A toy transmitter carries its small quadcopter in a round well. This part covers the well, shows the aircraft and opens with one thumb at under 10 N. Datum: the table, below the well's centre, hinge toward +y.

The well's collar ends 30 mm up, with radii of 33.1 and 34.9 mm; at the back it can rise behind your part. A 1.5 mm hinge pin runs along x at y = 32.8, 41 mm up, between knuckles 6.3 mm apart on a tower 11.8 mm wide whose front is at y = 29.3. At the front a fixed bead stands 0.8 mm outward from radius 33.1. It is 5.4 mm wide and lies between 31.6 and 33.4 mm up, with a 55° ramp below.

The stowed aircraft has four hubs on a 37 mm square, 42.8 mm high. Its blades, 39 to 42 mm up, reach a radius of 32 mm. The closed pack may be 55 mm high. It will be opened daily and dropped now and then; we build 200,000 a year.

It must be clear and have a catch that bends every day, so I mould it in polycarbonate, 1.3 mm thick, in a polished tool. Acrylic would be clear too, but brittle at the catch. The gate sits in the middle of the crown, and slides form the hinge hole and catch window.

The wall is 68.8 mm across and leaves about 1 mm beside the blades. Six facets rise to a crown at 48 mm, over the hubs.

The hinge is 11 mm above the rim, so any skirt below it at the back would swing inward into the blades. I cut the skirt on a slant, from the rim at y = 21 up to 42 mm at y = 31. A 5.8 mm lug fits between the knuckles.

At the front, two slits free a tab about 11 mm long, and a slot behind its root lets it give. Its 6.2 mm window takes the bead, and a ledge catches the thumb. I estimate release at 6 N; that is to be tested.

The model, in build123d:

```python
"""Lid."""

import math
from build123d import *

MOUTH_R = 33.1
COLLAR_TOP = 30
LID_D = 68.8
LID_WALL = 1.3
LID_RIM = 44
LID_CROWN = 48
LID_BAND = 2.4
LID_HEX = 13
GATE_MARK_D, GATE_MARK_H = 3.2, 0.2
SKIRT_FOOT = (21, COLLAR_TOP)
SKIRT_HEAD = (31, 42)
HINGE_Y = 32.8
HINGE_Z = 41
KNUCKLE_R = 2
TOWER_W = 11.8
TOWER_Y = 29.3
HINGE_LUG_W = 5.8
PIN_D = 1.5
CATCH_W = 12
CATCH_ROOT = 41
BEAD_W = 6
BEAD_Z = 31.6


def peg(d, z0, z1, draft=1):
    """A round boss or core pin, d across at z0, that narrows toward z1."""
    plane = Plane((0, 0, z0), z_dir=(0, 0, z1 - z0))
    if not draft:
        return Solid.make_cylinder(d / 2, abs(z1 - z0), plane)
    return Solid.make_cone(d / 2, d / 2 - abs(z1 - z0) * math.tan(math.radians(draft)), abs(z1 - z0), plane)


def outline(corners, inset=0, z=0):
    """A face through corners (x, y, radius), given anticlockwise, with every side moved in by inset."""
    points, rounds = [Vector(x, y, z) for x, y, _ in corners], []
    for k, (_, _, radius) in enumerate(corners):
        come, go = (points[k] - points[k - 1]).normalized(), (points[(k + 1) % len(points)] - points[k]).normalized()
        turn = math.atan2(come.cross(go).Z, come.dot(go))
        inward = Vector(0, 0, 1).cross(come + go).normalized()
        corner, side = points[k] + inward * inset / math.cos(turn / 2), math.copysign(1, turn)
        radius = max(radius - side * inset, 0.1) if radius else 0
        reach = radius * math.tan(abs(turn) / 2)
        rounds.append((corner - come * reach, corner + inward * side * radius * (1 / math.cos(turn / 2) - 1), corner + go * reach))
    edges = []
    for before, (start, middle, end) in zip(rounds[-1:] + rounds, rounds):
        edges.append(Edge.make_line(before[2], start))
        if start != end:
            edges.append(Edge.make_three_point_arc(start, middle, end))
    return Face(Wire(edges))


def stack(corners, *levels, ruled=True):
    """A solid through the outline at levels (inset, z)."""
    return Solid.make_loft([outline(corners, inset, z).outer_wire() for inset, z in levels], ruled)


def drafted(corners, z0, z1, draft=1):
    """The outline at z0, narrowing toward z1."""
    return stack(corners, (0, z0), (abs(z1 - z0) * math.tan(math.radians(draft)), z1))


def oblong(x0, x1, y0, y1, r=0):
    return [(x0, y0, r), (x1, y0, r), (x1, y1, r), (x0, y1, r)]


def block(w, l, z0, z1, r=0, draft=1):
    """A rib, pad or pocket, w by l at z0, that narrows toward z1."""
    return drafted(oblong(-w / 2, w / 2, -l / 2, l / 2, r), z0, z1, draft)


def turned(*points, angle=360):
    """A solid of revolution about z through points (r, z), spread evenly about +x."""
    profile = Face(Wire.make_polygon([(r, 0, z) for r, z in points]))
    return Solid.revolve(profile, angle, Axis.Z).rotate(Axis.Z, -angle / 2 if angle < 360 else 0)


def across(width, *points):
    """A prism of that width along x through points (y, z)."""
    return Solid.extrude(Face(Wire.make_polygon([(-width / 2, y, z) for y, z in points])), (width, 0, 0))


def rod(d, start, end):
    way = Vector(end) - Vector(start)
    return Solid.make_cylinder(d / 2, way.length, Plane(start, z_dir=way))


def both(*places):
    """Each place on the right, and its twin on the left."""
    return [(side * x, y) for x, y in places for side in (1, -1)]


def skirt_cut(gap=0):
    """What lies under the slant of the lid's skirt, moved back by gap."""
    (y0, z0), (y1, z1) = SKIRT_FOOT, SKIRT_HEAD
    return across(2 * LID_D, (y0 + gap - (y1 - y0) / 10, z0 - (z1 - z0) / 10), (LID_D, z0 - (z1 - z0) / 10), (LID_D, z1), (y1 + gap, z1))


def lid_dome(inset):
    """Round wall, flat band and six facets that rise to a hexagon."""
    r, rim = LID_D / 2 - inset, LID_RIM - inset
    ring = lambda radius, z: [Vector(radius, 0, z).rotate(Axis.Z, 30 * k) for k in range(13)]
    band, hexagon = ring(LID_D / 2 - LID_BAND - inset / 4, rim), ring(LID_HEX - inset / 8, LID_CROWN - inset)
    with BuildPart() as dome:
        add(turned((0, COLLAR_TOP - inset), (r, COLLAR_TOP - inset), (r - 0.24, rim - 0.5), (r - 0.7, rim), (0, rim)))
        add(Solid.make_loft([Wire([Edge.make_three_point_arc(*band[k:k + 3]) for k in range(0, 12, 2)]), Wire.make_polygon(hexagon[:12:2])], True))
    return dome.part


def tower_notch():
    return drafted(oblong(-TOWER_W / 2 - 1.1, TOWER_W / 2 + 1.1, TOWER_Y - 1.6, LID_D), COLLAR_TOP, LID_CROWN, 3)


def lid_slits():
    """The catch is a tab between two slits."""
    return [Pos(*at) * block(1.9, 6, COLLAR_TOP, CATCH_ROOT, draft=3) for at in both((CATCH_W / 2 + 0.5, -LID_D / 2))]


def catch_window():
    return drafted(oblong(-BEAD_W / 2 - 0.1, BEAD_W / 2 + 0.1, -LID_D, -MOUTH_R + 0.5), BEAD_Z - 0.05, BEAD_Z + 2.2, 0)


r = LID_D / 2
with BuildPart() as lid:
    add(lid_dome(0))
    add(lid_dome(LID_WALL), mode=Mode.SUBTRACT)
    add(peg(GATE_MARK_D, LID_CROWN, LID_CROWN + GATE_MARK_H, 45))
    add(skirt_cut(), mode=Mode.SUBTRACT)
    add([tower_notch(), *lid_slits()], mode=Mode.SUBTRACT)
    add(across(HINGE_LUG_W, (TOWER_Y - 4.5, LID_RIM), (TOWER_Y - 1.4, LID_RIM - 1.6), (HINGE_Y - KNUCKLE_R, HINGE_Z - 0.8), (HINGE_Y - 0.8, HINGE_Z - KNUCKLE_R), (HINGE_Y + 0.8, HINGE_Z - KNUCKLE_R),
               (HINGE_Y + KNUCKLE_R, HINGE_Z - 0.8), (HINGE_Y + KNUCKLE_R - 0.03, HINGE_Z + 0.8), (HINGE_Y + 0.8, LID_RIM - 0.4), (TOWER_Y - 1.6, LID_RIM + 0.6), (TOWER_Y - 4.5, LID_RIM + 0.7)))
    add(rod(PIN_D + 0.25, (-TOWER_W / 2, HINGE_Y, HINGE_Z), (TOWER_W / 2, HINGE_Y, HINGE_Z)), mode=Mode.SUBTRACT)  # for the hinge pin
    add(across(CATCH_W - 3, (-r + 0.6, BEAD_Z + 2.2), (-r - 0.6, BEAD_Z + 2.2), (-r - 0.58, BEAD_Z + 3), (-r + 0.6, BEAD_Z + 3.8)))  # finger ledge
    add(catch_window(), mode=Mode.SUBTRACT)
    with Locations((0, -r + 3.05)):  # a slot lets the tab's root give
        add(block(CATCH_W - 0.6, 1.7, LID_CROWN, LID_RIM - 2), mode=Mode.SUBTRACT)

result = lid.part
```
